Covers the rear of a data plug, relieves the cable's bend and protects the release lever. Datum: plug front x = 0, underside z = 0; mm.

- Plug: hard polycarbonate neck, 10.6 wide and 7.9 high, from x = 15.5 to 21.43, behind a wider collar. Roof window x = 16.2 to 19.4, 6 wide. Side ports x = 14.3 to 17.5, 2 high, centred at z = 2.6; they open into the wire space, which must stay clean ahead of x = 14.3.
- Cable: PVC jacket 5.54 across, axis z = 3.95, bent to 25 radius.
- Lever: 3.25 wide, tip at x = 12.5, lower face there at z = −4.5. A thumb must lift the tip 3.2 through this part, under 20 N.
- The lever must not hook on other cords when pulled back.
- Room: plugs 14 apart; 18 high overall; ends before x = 47.
- 400,000 a year.

Soft PVC suits both the thumb and the cable's bend. Moulding it over the finished end avoids a loose sleeve that could slide back. It bonds poorly to polycarbonate, so the melt fills the window and the ports behind x = 15.5 as keys. Mould pins close the front of the ports.

The grip is 12.6 x 10.5 mm, which leaves 1.4 mm to the next plug and 1 mm of wall beside the neck. A shallow dish marks the finger's place. The tail tapers over 13 mm to 7.8 mm at x = 40, with four grooves 0.6 mm deep to let it bend; at least 0.7 mm of PVC stays under them.

The guard is 5.5 mm wide and 1.1 mm thick. It grows from the belly, passes 1.5 mm below the lever and laps its tip by 2.1 mm. Its end turns inward so that it does not hook either. Guard and grooves are open sideways, so a mould that opens across the width needs no slide for them.

CAD program (CadQuery, mm):

```python
"""Boot."""

import math
import cadquery as cq

CABLE_D = 5.54
PLUG_W, PLUG_H, PLUG_L = 11.68, 6.6, 21.43
DRAFT = 0.6
BASE_W = PLUG_W + PLUG_H * math.tan(math.radians(DRAFT))  # the draft lies evenly about the nominal width
LATCH_TIP = 12.5
COLLAR_X, BOOT_X = 13.51, 15.5
NECK_W, NECK_H = 10.6, 7.9
AXIS_Z = NECK_H / 2
CHANNEL_D, LOW_Z, HIGH_Z = 1.05, 2.35, 2.85
ROW_Z = (LOW_Z + HIGH_Z) / 2
GUIDE_X, GUIDE_W, GUIDE_H = 5, 8.35, 1.7  # too low for one wire to pass over another
JACKET_X, THROAT_D = 14, 5.3  # the throat squeezes the jacket
BAY_W, ROOF_Z, MOUTH_L = 7.8, 6.5, 0.6
PORT_X, PORT_L, PORT_DRAFT = 14.3, 3.2, 3
WINDOW_X, WINDOW_L, WINDOW_W = 16.2, 3.2, 6
CLAMP_W, CLAMP_L, CLAMP_H, WEB_L, WEB_T, CLAMP_SWING = 5, 1.8, 2.7, 1, 0.5, 53
BOOT_W, BOOT_H, BOOT_R, GRIP_L, TAIL_L, TAIL_D, TAIL_R = 12.6, 10.5, 1.2, 11.5, 13, 7.8, 3.4
BOOT_END = BOOT_X + GRIP_L + TAIL_L
GROOVES, GROOVE_X, GROOVE_PITCH, GROOVE_W, GROOVE_DEPTH = 4, 32.5, 1.8, 1, 0.6
DISH_R, DISH_DEPTH = 25, 0.35
GUARD_W, GUARD_T, GUARD_ROOT, GUARD_FOOT, GUARD_TIP, GUARD_DROP = 5.5, 1.1, 28, 3.8, 10.3, 6


def rounded(corners):
    """A polygon from its corners (x, y, radius)."""
    points = [(x, y) for x, y, r in corners]
    shape = cq.Sketch().polygon([*points, points[0]])
    for x, y, r in corners:
        if r:
            shape = shape.reset().vertices(cq.selectors.NearestToPointSelector((x, y, 0))).fillet(r)
    return shape.reset()


def cone(x, radius, length, flare):
    """A round cone on the cable's axis, widening to the rear from x."""
    wide = radius + length * math.tan(math.radians(flare))
    return cq.Workplane(
        obj=cq.Solid.makeCone(radius, wide, length, cq.Vector(x, 0, AXIS_Z), cq.Vector(1, 0, 0))
    )


def wire_guide():
    """A flat slot from the rear, in which the wires pass side by side."""
    slot = cq.Sketch().rect(GUIDE_W, GUIDE_H).vertices().fillet(CHANNEL_D / 2).reset()
    return (
        cq.Workplane("YZ", origin=(GUIDE_X, 0, ROW_Z))
        .placeSketch(slot)
        .extrude(PLUG_L - GUIDE_X, taper=-DRAFT)
    )


def cable_room():
    """The room in the neck around the jacket: bay under the clamp, mouth and wire guide."""
    floor = ROW_Z - GUIDE_H / 2
    section = cq.Sketch().rect(BAY_W, ROOF_Z - floor).vertices().fillet(0.8).reset()
    bay = (
        cq.Workplane("YZ", origin=(BOOT_X, 0, (floor + ROOF_Z) / 2))
        .placeSketch(section)
        .extrude(PLUG_L - BOOT_X, taper=-DRAFT)
    )
    # the bay narrows into the throat at 45 degrees
    bay = bay.intersect(cone(WINDOW_X - BAY_W / 4, THROAT_D / 4, PLUG_L, 45))
    mouth = cone(PLUG_L - MOUTH_L, THROAT_D / 2, MOUTH_L, 40)
    return bay.union(mouth).union(wire_guide())


def side_port():
    """An opening through the side wall into the wire guide. A pin of the boot's mould goes in at its front end,
    shuts the guide off beside the throat, and keeps the melt from the wires; the boot keys into the rest."""
    inside = GUIDE_W / 2 - CHANNEL_D / 2
    depth = BASE_W / 2 - inside
    spread = 2 * depth * math.tan(math.radians(PORT_DRAFT))
    return (
        cq.Workplane("XZ", origin=(PORT_X + PORT_L / 2, -inside, ROW_Z))
        .rect(PORT_L, GUIDE_H + 0.3)
        .workplane(offset=depth)
        .rect(PORT_L + spread, GUIDE_H + 0.3 + spread)
        .loft(ruled=True)
    )


def clamp_bar():
    """The jacket clamp on its web, swung down until its heel is under the roof."""
    bend_x, bend_z = WINDOW_X + WEB_L / 2, ROOF_Z + WEB_T / 2
    half, end = WEB_T / 2, WEB_L / 2 + CLAMP_L
    swing = math.radians(CLAMP_SWING)

    def swung(x, z):
        return x * math.cos(swing) + z * math.sin(swing), z * math.cos(swing) - x * math.sin(swing)

    heel = swung(end - 0.05, CLAMP_H - half)
    return (
        cq.Workplane("XZ", origin=(bend_x, CLAMP_W / 2, bend_z))
        .moveTo(-WEB_L / 2, -half)
        .lineTo(-WEB_L / 2, half)
        .lineTo(0, half)
        .threePointArc((half * math.sin(swing / 2), half * math.cos(swing / 2)), swung(0, half))
        .lineTo(*swung(WEB_L / 2, half))
        .lineTo(*heel)
        .lineTo(*swung(end, -half))
        .lineTo(-half * math.tan(swing / 2), -half)
        .close()
        .extrude(CLAMP_W)
        .edges(cq.selectors.NearestToPointSelector((bend_x + heel[0], 0, bend_z + heel[1])))
        .fillet(0.15)
    )


def make_neck():
    """The neck of the housing, which the boot grips, with the clamp bar crimped."""
    outline = cq.Sketch().rect(PLUG_L - COLLAR_X, NECK_W).vertices().fillet(0.4).reset()
    neck = (
        cq.Workplane("XY", origin=((COLLAR_X + PLUG_L) / 2, 0, 0))
        .placeSketch(outline)
        .extrude(NECK_H, taper=DRAFT)
    )
    # window and clamp bar
    window = (
        cq.Workplane("XY", origin=(WINDOW_X + WINDOW_L / 2, 0, ROOF_Z))
        .rect(WINDOW_L, WINDOW_W)
        .extrude(NECK_H - ROOF_Z)
    )
    port = side_port()
    return (
        neck.cut(window)
        .cut(cable_room())
        .cut(port)
        .cut(port.mirror("XZ", (0, 0, 0)))
        .union(clamp_bar())
    )


def boot_section(width, height, radius):
    """A rounded rectangle whose wide faces fall away from the parting line in their middle."""
    w, h = width / 2, height / 2
    edge = h - w * math.tan(math.radians(1))
    return (
        cq.Sketch()
        .polygon([(0, h), (-w, edge), (-w, -edge), (0, -h), (w, -edge), (w, edge), (0, h)])
        .vertices("<X or >X")
        .fillet(radius)
        .reset()
    )


def jacket_end():
    """The straight end of the jacket, squeezed by the bore; jacket and pairs as one solid"""
    cable = cq.Workplane("YZ", origin=(PLUG_L, 0, AXIS_Z)).circle(CABLE_D / 2).extrude(BOOT_END - PLUG_L)
    return cone(JACKET_X, THROAT_D / 2, PLUG_L - JACKET_X, DRAFT).union(cable)


def make_boot():
    grip_end, belly = BOOT_X + GRIP_L, AXIS_Z - BOOT_H / 2
    flanks = ((-GROOVE_W / 2, 0), (0.1 - GROOVE_W / 2, GROOVE_DEPTH), (GROOVE_W / 2 - 0.1, GROOVE_DEPTH), (GROOVE_W / 2, 0))
    grooves = [(GROOVE_X + i * GROOVE_PITCH + dx, depth) for i in range(GROOVES) for dx, depth in flanks]

    # grip, and the tapered tail with the grooves that let it bend
    sections = []
    for x, depth in [(BOOT_X, 0), (grip_end, 0), *grooves, (BOOT_END, 0)]:
        share = max(x - grip_end, 0) / TAIL_L
        width, height, radius = (a + (b - a) * share for a, b in ((BOOT_W, TAIL_D), (BOOT_H, TAIL_D), (BOOT_R, TAIL_R)))
        section = boot_section(width - 2 * depth, height - 2 * depth, radius - depth)
        sections.append(section.moved(cq.Location(cq.Vector(0, 0, x))))
    boot = cq.Workplane("YZ", origin=(0, 0, AXIS_Z)).placeSketch(*sections).loft(ruled=True)

    # finger dish
    side = BOOT_W / 2
    rim = DISH_R + side * math.tan(math.radians(1))
    dish = (
        cq.Workplane("XY", origin=(BOOT_X + GRIP_L / 2, 0, belly + BOOT_H + DISH_R - DISH_DEPTH))
        .polyline([(0, -side), (rim, -side), (DISH_R, 0), (rim, side), (0, side)])
        .close()
        .revolve(360, (0, 0, 0), (0, 1, 0))
    )

    # guard: it grows from a rounded foot, arches over the latch's tip and turns its own end in
    inner, outer, crown, foot = -GUARD_DROP, -GUARD_DROP - GUARD_T, (GUARD_TIP + GUARD_ROOT) / 2, belly + 0.1
    profile = rounded([(grip_end - 2, foot, 0), (GUARD_ROOT, foot, 0.5), (crown, inner, 10), (LATCH_TIP - 0.2, inner, 3),
                       (GUARD_TIP + 0.3, inner + 0.6, 0.5), (GUARD_TIP, outer + 0.6, 0.5), (LATCH_TIP - 0.4, outer, 4),
                       (crown + 0.6, outer, 11), (GUARD_ROOT + GUARD_FOOT, foot + 0.6, 0), (grip_end - 2, foot + 0.6, 0)])
    guard = cq.Workplane("XZ", origin=(0, GUARD_W / 2, 0)).placeSketch(profile).extrude(GUARD_W)

    # the melt fills all that is left behind the throat: the bay beside the jacket, the clamp's window and the side ports
    return boot.cut(dish).union(guard).cut(make_neck()).cut(jacket_end())


result = make_boot()
```
